- Screws onto a polypropylene sample tube and seals it, with no other piece. Depths are measured down from the tube's rim, which stops the closed cap.
- Mouth: 27.8 mm at the rim before its edge is rounded by 0.2 mm, narrowing to a smooth 26.8 mm throat at 3 mm.
- Neck: 29.3 mm outside. Right-hand thread, two starts, 5 mm lead, 1.25 turns, 30.9 mm over ridges 1.5 mm wide with 30° flanks. Their lower ends are centred at 8 mm, at 45° and 225°.
- Inside the mouth, stay 2 mm above the liquid, which stands at 8.4 mm. A rotor pocket begins at 15 mm.
- Capping chucks take 34 to 35.5 mm across and 12 to 13.5 mm high.
- Tight at 95 kPa, which lifts the cap with 54 N.
- Closed with 600 N mm by gloved fingers; must open with no more.
- -80 °C closed, 121 °C lying loose.
- Yearly need: 20 million, at the lowest cost.

The seal has to come from the cap's own plastic, and stay easy to turn. I choose medical polypropylene, like the tube, so both shrink alike in the cold.

A lip 0.6 mm thick hangs 4.5 mm from the roof. At 27.1 mm it is squeezed 0.15 mm a side in the throat, and pressure spreads it outward. A lip twice as thick would drag nearly three times as hard. Its nose tapers to enter the mouth.

A trough and low dome stiffen the 1.2 mm roof, whose bulging would turn the lip inward. The dome's crown lies 0.4 mm low, to take the gate mark.

The cap is injection moulded and stripped warm off its core, which is cheaper than unscrewing it. The inside ridges are therefore rounded and only 0.8 mm high: 29.7 mm stretches over 31.3, or 5.4%. They overlap the neck's by 0.6 mm a side.

Eighty ribs give grip above a 34.6 mm flange.

CAD program (build123d, mm):

```python
"""Cap, roof up: z = 0 is its open lower edge, 11.2 mm below the tube's rim when closed.

TUBE_H, THREAD_Z and CAP_Z are heights above the tube's tip, 115 mm below the rim.
"""

from math import radians, tan
from build123d import *

TUBE_H = 115
NECK_D = 29.3
BORE_D = 26.8  # at the throat, where the plug seals
MOUTH_H = 3
PITCH, STARTS, TURNS = 2.5, 2, 1.25
RIDGE_H, RIDGE_W, CREST_R = 0.8, 1.5, 0.25
FLANK, RUN_OUT, START_AT = 30, 15, 45  # degrees
THREAD_Z = 107  # middle of the neck's ridges at their lower ends
LEAD, OPEN = STARTS * PITCH, 360 * TURNS
CAP_D, CAP_H, CAP_WALL, FLANGE_H = 34.6, 12.4, 1.2, 1.1
SKIRT_D, SKIRT_DRAFT, EDGE_R = 33.8, 1.5, 1
RIBS, RIB_H, RIB_W, RIB_TOP = 80, 0.3, 0.8, 11.8
CAP_BORE, BORE_DRAFT, SKIRT_LEAD = 31.3, 0.5, 0.4
TROUGH_H, TROUGH_D, TROUGH_FLOOR_D, DOME_D, BLEND_R = 2, 22.4, 20.4, 18.4, 0.4  # trough round the dome
RING_D, RING_FOOT_D = 23.6, 21.6  # the trough's underside, a ring that stiffens the roof
DOME_SUNK = 0.4  # the crown below the top face: room for the gate mark
PLUG_H, LIP_WALL, LIP_DRAFT, LIP_ROOT_R = 4.5, 0.6, 0.5, 0.3
NOSE_W, NOSE_H = 0.2, 1.2  # taper at the lip's end
SQUEEZE = 0.3  # the lip over the throat's diameter
ROOF_Z = CAP_H - CAP_WALL
CAP_Z = TUBE_H - ROOF_Z  # closed, the roof bears on the rim and the cap's ridges under the neck's
CAP_THREAD_Z = THREAD_Z - CAP_Z - RIDGE_W + (CAP_BORE - NECK_D) / 2 * tan(radians(FLANK))


def corners(sketch, *points):
    """The corners of a half section at these (r, z)."""
    return [sketch.vertices().sort_by_distance((r, z, 0))[0] for r, z in points]


def thread(wall_d, way, z):
    """The ridges that rise from z on a wall: way is 1 outward, -1 inward. Their ends run out into the wall."""
    root = 0.05
    with BuildSketch() as section:
        with Locations((way * (RIDGE_H - root) / 2, 0)):
            Trapezoid(RIDGE_W + 2 * root * tan(radians(FLANK)), RIDGE_H + root, 90 - FLANK, rotation=-90 * way)
        fillet(section.vertices().sort_by(Axis.X)[::way][-2:], CREST_R)

    def at(angle, sunk=0):
        return Rot(Z=angle) * Pos(wall_d / 2 - way * sunk, 0, z + LEAD * angle / 360) * Rot(X=90) * section.face()

    path = Rot(Z=RUN_OUT) * Helix(LEAD, LEAD * (OPEN - 2 * RUN_OUT) / 360, wall_d / 2, (0, 0, z + LEAD * RUN_OUT / 360))
    with BuildPart() as ridge:
        loft([at(0, RIDGE_H), at(RUN_OUT)])
        sweep(at(RUN_OUT), path, is_frenet=True)
        loft([at(OPEN - RUN_OUT), at(OPEN, RIDGE_H)])
    return PolarLocations(0, STARTS, START_AT) * ridge.part


lean, lip_r = tan(radians(LIP_DRAFT)), (BORE_D + SQUEEZE) / 2
nose_z, floor_z = ROOF_Z - PLUG_H, ROOF_Z - TROUGH_H
root = (lip_r + lean * MOUTH_H, ROOF_Z)
shoulder = (root[0] - lean * (PLUG_H - NOSE_H), nose_z + NOSE_H)
nose, toe = (shoulder[0] - NOSE_W, nose_z), (shoulder[0] - LIP_WALL, nose_z)
heel = (toe[0] - lean * PLUG_H, ROOF_Z)
ring, ring_foot = (RING_D / 2, ROOF_Z), (RING_FOOT_D / 2, floor_z)
groove = (CAP_BORE / 2 - tan(radians(BORE_DRAFT)) * (ROOF_Z - FLANGE_H), ROOF_Z)
edge = (SKIRT_D / 2 - tan(radians(SKIRT_DRAFT)) * (CAP_H - FLANGE_H), CAP_H)
brim, trough = (TROUGH_D / 2, CAP_H), (TROUGH_FLOOR_D / 2, CAP_H - TROUGH_H)
dome, bowl = (DOME_D / 2, CAP_H - TROUGH_H), ((DOME_D - CAP_WALL) / 2, floor_z)
ridges = thread(CAP_BORE, -1, CAP_THREAD_Z)
with BuildPart() as rib:
    with Locations(Location((SKIRT_D / 2 + RIB_H - RIB_W / 2, 0, FLANGE_H / 2), (0, -SKIRT_DRAFT, 0))):
        Cylinder(RIB_W / 2, RIB_TOP - FLANGE_H / 2, align=(Align.CENTER, Align.CENTER, Align.MIN))
    chamfer(rib.faces().sort_by(Axis.Z)[-1].edges(), RIB_H)
with BuildPart() as cap:
    with BuildSketch(Plane.XZ) as section:
        with BuildLine():
            Polyline(bowl, ring_foot, ring, heel, toe, nose, shoulder, root, groove,
                     (CAP_BORE / 2, FLANGE_H), (CAP_BORE / 2 + SKIRT_LEAD, 0), (CAP_D / 2, 0),
                     (CAP_D / 2, FLANGE_H), (SKIRT_D / 2, FLANGE_H), edge, brim, trough, dome)
            crown = Line((0, ROOF_Z - DOME_SUNK), (0, CAP_H - DOME_SUNK))
            TangentArc(crown @ 0, bowl, tangent=(1, 0))
            TangentArc(crown @ 1, dome, tangent=(1, 0))
        make_face()
        fillet(corners(section, edge), EDGE_R)
        fillet(corners(section, brim, trough, dome, bowl, ring_foot, ring, groove), BLEND_R)
        fillet(corners(section, heel, root), LIP_ROOT_R)
    revolve(axis=Axis.Z)
    add(ridges)
    with PolarLocations(0, RIBS):
        add(rib.part)

result = cap.part
```
